On a set of children's monkey bars, each side rail rests on top of a leaning leg. This part ties the two together and keeps their corner from opening or closing.

- Rail and leg are timber, 86 mm wide and 35 mm thick, flush on the face where the part lies.
- Datum: a bolt on the leg's centre line, 10 mm above the rail's centre line.
- Further bolts lie 105 and 210 mm from it along the rail, and 105 and 210 mm down the leg. The leg runs at 100 degrees to the rail.
- All five are M8.
- A child's 500 N in the middle of the 1.92 m rail turns the corner with up to 120 N·m.
- Outdoors, within children's reach: no sharp corners.
- Two per set, 4,000 a year.

The turning load lies in the plane of the timber's face, so a flat plate is enough and needs no bend. I cut it from 2.5 mild steel by laser and powder coat it.

The rail takes three of the bolts, but the leg only the lower two, 105 apart. There 120 N·m puts about 1,140 N on each. Against the plate that is 1,140 / (8 x 2.5), or 57 MPa, and in the 35 timber about 4 MPa.

The outline is the triangle through the three outermost bolts, grown by 16 all round. The third side braces the corner directly, where an L-shaped plate would have to bend at its inner corner. The same offset rounds every corner to a radius of 16 and leaves 11.5 of steel around the 9 holes.

The part in CadQuery (millimetres):

```python
"""Corner plate."""

import math
import cadquery as cq


def sin(angle): return math.sin(math.radians(angle))


def cos(angle): return math.cos(math.radians(angle))


MONKEY_LEAN = 10
SHEET = 2.5
CORNER_HOLES = [(0, 0), (105, 0), (210, 0), *((-d * sin(MONKEY_LEAN), -d * cos(MONKEY_LEAN)) for d in (105, 210))]
M8_HOLE = 9

plate = (
    cq.Workplane("XY")
    .polyline(CORNER_HOLES[::-2])
    .close()
    .offset2D(16)
    .extrude(SHEET)
    .faces(">Z")
    .workplane(origin=(0, 0, 0))
    .pushPoints(CORNER_HOLES)
    .hole(M8_HOLE)
)

result = plate
```
